This part hangs three transducers under the frame of a flooded towed body. x forward, y port; one a year.

Below it:
- 58 kg unit, six M10 threads on a 410 circle about x = 325; lead-out at its centre, pointing aft.
- 34 kg unit, same circle about x = -465; lead-out at y = 70, pointing forward.
- Four M10 pillars on a 178 circle about x = -60, for a 3.5 kg unit with a central lead.
- Four M8 posts at x = -235 and 10, y = ±100.

Above it, on 2.5 mm insulating washers: stainless side members, M12 bolts at y = ±167, x = -635, -295, 130, 520. On top: a junction box, M6 screws 110 × 80 about (-405, -88); two M6 cable clips at (-350, 52) and (-265, 52); an M8 anode.

Ballast fills x = -267 to 103 beyond y = ±127. Snatches reach 5 g.

Everything bolts to one level, so a flat plate is enough: 12 mm aluminium 6061-T6, laser-cut, tapped and anodised.

The heaviest case is the 58 kg unit between bolts 390 mm apart: 2.85 kN at 5 g. Taken as one load at the middle, it stresses the plate most at x = 270, where the holes leave about 261 mm of width: 1.43 kN × 140 mm / 6,270 mm³ = 32 MPa.

The plate is 450 mm wide at the two large units. It narrows to 244 between them, which leaves 5 mm to the ballast on each side. Slots of 120 × 50 let the lead-outs through, and further round holes pass water.

Aluminium must not touch the stainless members in sea water. The eight M12 holes are therefore 16.4 mm, to take insulating bushes, and the insulating washers keep the plate's face off the members. The threads for box, clips and anode go through the full 12 mm. The anode works only on bare metal, so its thread and a 60 mm circle round it on the top face are masked from the anodising.

The model, in CadQuery:

```python
"""Deck."""

import math
import cadquery as cq

KEEL_FORE, KEEL_AFT = (325, 250), (-465, 232)  # the first figures are the x of the two large units; the second aren't used here
POSTS_X = (-235, 10)
POST_Y = 100
DECK_BUSH = (12.5, 16, 12, 24, 3)
INSULATOR_PLAY = 0.2
SOUNDER_PCD = 410
MAIN_X = KEEL_FORE[0]
LOW_X = KEEL_AFT[0]
LOW_BOSS_Y = 70
HIGH_X = -60
HIGH_PCD = 178
BOOT_L = 70
DECK_T = 12
DECK_OUTLINE = ((538, 225), (108, 225), (108, 122), (-272, 122), (-272, 225), (-480, 225), (-660, 192))  # its waist clears the keel ballast
DECK_WINDOW, DECK_HOLES = (120, 50), ((250, 95, 80), (400, 95, 80), (470, 0, 90), (65, 55, 60), (-205, 0, 70))
BOLT_Y = 167
DECK_BOLTS_X = (-635, -295, 130, 520)
DECK_ANODE = (-545, 90)
BOX_AT = (-405, -88)
BOX_SCREWS = (110, 80)
CLIPS_X = (-350, -265)
CLIP_EAR = 18
CLEAR = {3: 3.2, 4: 4.5, 5: 5.5, 6: 6.6, 8: 9, 10: 11, 12: 13}
SIDES = (1, -1)


def sin(a):
    return math.sin(math.radians(a))


def cos(a):
    return math.cos(math.radians(a))


def polar(r, a, centre=(0, 0)):
    return (centre[0] + r * cos(a), centre[1] + r * sin(a))


def on_circle(d, angles, centre=(0, 0)):
    return [polar(d / 2, a, centre) for a in angles]


def corners(length, width, centre=(0, 0)):
    return [(centre[0] + i * length / 2, centre[1] + j * width / 2) for i in SIDES for j in SIDES]


POSTS = [(x, side * POST_Y) for x in POSTS_X for side in SIDES]
SOUNDER_BOLTS = on_circle(SOUNDER_PCD, range(30, 360, 60))
HIGH_BOLTS = on_circle(HIGH_PCD, range(45, 360, 90))
CLIPS = [(x, LOW_BOSS_Y - CLIP_EAR) for x in CLIPS_X]
DECK_TAPS = {6: [*corners(*BOX_SCREWS, BOX_AT), *CLIPS], 8: [DECK_ANODE]}


def moved(places, x):
    return [(u + x, v) for u, v in places]


deck = (
    cq.Workplane("XY")
    .polyline([*DECK_OUTLINE, *((x, -y) for x, y in reversed(DECK_OUTLINE))])
    .close()
    .extrude(DECK_T)
    .edges("|Z")
    .fillet(20)
    .faces(">Z")
    .workplane(origin=(0, 0, 0))
    .pushPoints([(MAIN_X - BOOT_L / 3, 0), (LOW_X + BOOT_L / 3, LOW_BOSS_Y), (HIGH_X + BOOT_L / 3, 0)])
    .slot2D(*DECK_WINDOW)
    .cutBlind(-DECK_T)
)
for x, y, d in DECK_HOLES:
    deck = deck.pushPoints(list({(x, y), (x, -y)})).hole(d)
deck = (
    deck.pushPoints(moved(SOUNDER_BOLTS, MAIN_X) + moved(SOUNDER_BOLTS, LOW_X) + moved(HIGH_BOLTS, HIGH_X))
    .hole(CLEAR[10])
    .pushPoints([(x, side * BOLT_Y) for x in DECK_BOLTS_X for side in SIDES])
    .hole(DECK_BUSH[1] + 2 * INSULATOR_PLAY)
    .pushPoints(POSTS)
    .hole(CLEAR[8])
)
for d, places in DECK_TAPS.items():
    deck = deck.pushPoints(places).hole(d)

result = deck
```
